The deck between the hulls of our survey boat needs a stiffener where people step in through the aft door. The deck there is 2.5 mm aluminium plate spanning 605 mm between the hulls' inner sides. Assume a 100 kg person putting all their weight on the middle of it.

The stiffener goes under the plate, athwartships, below the door sill. It has to be on the middle deck plate before that plate is lowered into place; the plate is 570 mm wide, centred on the boat, and its edges are then welded to the side decks. The tunnel roof lies 235 mm below the deck. The space is damp and drains slowly. We build four boats a year, one of these in each.

A 1,000 N step in mid-span makes 1,000 × 605 / 4 = 151 N m, which a bare 2.5 mm plate can't carry stiffly. A flat bar standing on edge is enough: 4 mm thick and 50 mm deep, laser-cut from 5052 sheet, welded to the deck and painted with it. Taken alone its section modulus is 4 × 50² / 6 = 1,667 mm³, so it would see 91 MPa; the deck plate acts as a top flange and lowers that.

The bar is 560 mm long, which leaves 5 mm at each edge of the 570 mm plate, so it goes down with the plate and stays clear of the seams.

Over the last 60 mm at each end the depth falls from 50 to 10 mm. A square end would stop the stiffness abruptly and load the thin deck at one line. An open bar also holds no water, as a closed tube might.

The model, in FreeCAD:

```python
"""Bridge beam."""

import FreeCAD as App
import Part
from FreeCAD import Vector

BRIDGE_BEAM = (560, 50, 4)


def make_sniped_bar(length, depth, thick):
    """A stiffener, drawn upside down: its long edge at y = 0 is welded to the deck's underside, y points down, and it runs out at both ends."""
    corners = [(-length / 2, 0), (length / 2, 0), (length / 2, 10), (length / 2 - 60, depth), (60 - length / 2, depth), (-length / 2, 10)]
    points = [Vector(x, y, 0) for x, y in corners]
    outline = Part.makePolygon(points + points[:1])
    return Part.Face(outline).extrude(Vector(0, 0, thick))


result = make_sniped_bar(*BRIDGE_BEAM)
Part.show(result)
```
